- Backs the upright seam between a robot's side panel and its end cover, so that a push does not open it.
- Datum: floor at the robot's centre line; y outward, z up, x along the panel from the post's middle. Sizes in mm.
- It stands on a flat seat at z = 118, with M5 threads at y = 316, x = ±26.
- The side panel's inner face is at y = 346.2 at z = 118 and leans in by 1° as it rises.
- A joining strip on the end cover reaches 4 in from that face, from z = 62 to 212. It must slide in along x between panel and post.
- The strip lies within x = −29 to +7 or its mirror image; one post should serve all four corners.
- Load: 100 N inward, at worst at z = 212.
- Indoors; 1,600 a year.

This is an angle: a foot on the seat and an upright behind the strip. One bend in 3 mm 5052 sheet does it, and 5052 takes the 4 mm inside radius without cracking.

I put the upright's outer face 5.5 mm behind the panel: 4 mm for the strip and 1.5 mm of play, so that the end cover slides in without force. The upright leans in by 1° with the panel, which keeps that gap even up to z = 212.

The post is 76 mm wide and symmetrical, so it covers the strip on either hand. At 100 N on the top edge the foot sees 100 N × 93 mm = 9.3 N m. Through the two 5.5 mm holes the section is 65 × 3 mm, which gives about 95 MPa, half of the sheet's yield. With the foot's own bending the top gives by some 4 mm, which a plastic panel can follow.

The model, in OpenSCAD:

```openscad
// Cover post. Here x points outward and y runs along the panel; the origin and z are the brief's.

$fn = 96;
eps = 0.01;

HALF_W = 351;
DRAFT = 1;  // the walls lean in so that they leave their tools
UNDER = 20;
WALL = 3.1;
LAP_L = 150;
LAP_T = 4;
LAP_Z = 137;
POST_T = 3;
POST_W = 76;
POST_PLAY = 1.5;
POST_SCREW_Y = 316;
POST_PITCH = 52;
POST_R = 4;  // inside radius of the fold
CASTER_H = 106;
SEAT_T = 12;
SEAT_TOP = CASTER_H + SEAT_T;
CLEAR_5 = 5.5;

// How far the drafted wall has come in at that height.
function lean(z) = (z - UNDER) * tan(DRAFT);

// The post's outer face at that height.
function post_x(z) = HALF_W - lean(z) - WALL - LAP_T - POST_PLAY;

function arc(c, r, a0, a1, n = 24) =
    [for (i = [0:n]) let (a = a0 + (a1 - a0) * i / n) c + r * [cos(a), sin(a)]];

POST_SCREWS = [for (k = [-1, 1]) k * POST_PITCH / 2];

// A folded strip, its foot on the seat and its upright along the drafted wall.
module fold(t, radius, width) {
    outer = radius + t;
    foot = [POST_SCREW_Y - 11, SEAT_TOP];
    top_z = LAP_Z + LAP_L / 2;
    top = [post_x(top_z), top_z];
    bend_z = SEAT_TOP + outer;
    bend = [post_x(bend_z) - outer / cos(DRAFT), bend_z];

    rotate([90, 0, 0])
        linear_extrude(width, center = true)
            polygon(concat(
                [foot],
                arc(bend, outer, -90, DRAFT),
                [top, top - t * [cos(DRAFT), sin(DRAFT)]],
                arc(bend, radius, DRAFT, -90),
                [foot + [0, t]]
            ));
}

difference() {
    fold(POST_T, POST_R, POST_W);
    for (y = POST_SCREWS)
        translate([POST_SCREW_Y, y, SEAT_TOP - eps])
            cylinder(d = CLEAR_5, h = POST_T + 2 * eps);
}
```
